We need the axle on which a microphone's arm swivels in its clip. The cable, 2.2 mm thick, passes through it.

Measure from the end inside the arm's elbow. The elbow is plastic and holds the first 8 mm. From 8.3 to 26.6 mm the axle runs in the clip, in two bores of 6.2 mm. A shim and disc springs follow, up to 28.5 mm. There a nut with an M6 x 0.5 thread, 3.2 mm long, sets the swivel's friction, and must still tighten as things wear. The axle's far end, at 31.8 mm, presses on the flange of a rubber cable sleeve.

The disc springs pull the axle out of the elbow with 75 N, and the swivel turns at 0.13 N m. A tug on the cable adds 50 N the same way, through a crimped stop, 4.5 mm across, that bears on the first end. Sweat gets in. 20,000 a year.

A hollow axle with a fine thread suggests drawn tube: brass, 6 mm outside and 3 mm inside, turned to 31.8 mm. The bore leaves the cable 0.4 mm all round, and the crimped stop still can't enter it. Brass cuts a clean M6 x 0.5 and doesn't rust in sweat.

The elbow is moulded round the first 8 mm. A groove there, 1.5 mm wide and 5.2 mm in diameter, fills with plastic and holds the axle against being pulled out. Its flank has 7.0 mm², so 75 + 50 N press on it with 18 MPa. A knurl on the seat, not drawn here, is rolled in the same chucking and holds against turning.

The thread covers the last 4.3 mm. It starts 1 mm before the nut's place, so the nut can follow wear. A 0.4 mm chamfer at that end starts the nut.

CAD program (CadQuery, mm):

```python
"""Pivot."""

import cadquery as cq

LEVER_W = 18
COLLAR = 1
SEAT = 0.7
WASHER_T = 0.3
PIVOT_D, PIVOT_BORE, PIVOT_GRIP, PIVOT_CHAMFER = 6, 3, 8, 0.4
PIVOT_GROOVE = (5.2, 4.5, 1.5)
DISC_H = 0.7
SHIM_T = 0.5
NUT_THREAD_L = 3.2
NUT_ROOM_L = 1.6
SHIM_AT = PIVOT_GRIP + WASHER_T + COLLAR + LEVER_W - SEAT
DISCS_AT = SHIM_AT + SHIM_T + DISC_H
NUT_AT = DISCS_AT + DISC_H
RELIEF_FLANGE = 1.5
PIVOT_L = NUT_AT + NUT_THREAD_L + NUT_ROOM_L - RELIEF_FLANGE


def ring(outer, inner, height, z=0):
    return cq.Workplane("XY", origin=(0, 0, z)).circle(outer / 2).circle(inner / 2).extrude(height)


d, z, width = PIVOT_GROOVE
pivot = (
    ring(PIVOT_D, PIVOT_BORE, PIVOT_L)
    .faces(">Z")
    .edges(cq.selectors.RadiusNthSelector(-1))
    .chamfer(PIVOT_CHAMFER)
    .cut(ring(PIVOT_D + 1, d, width, z))
)

result = pivot
```
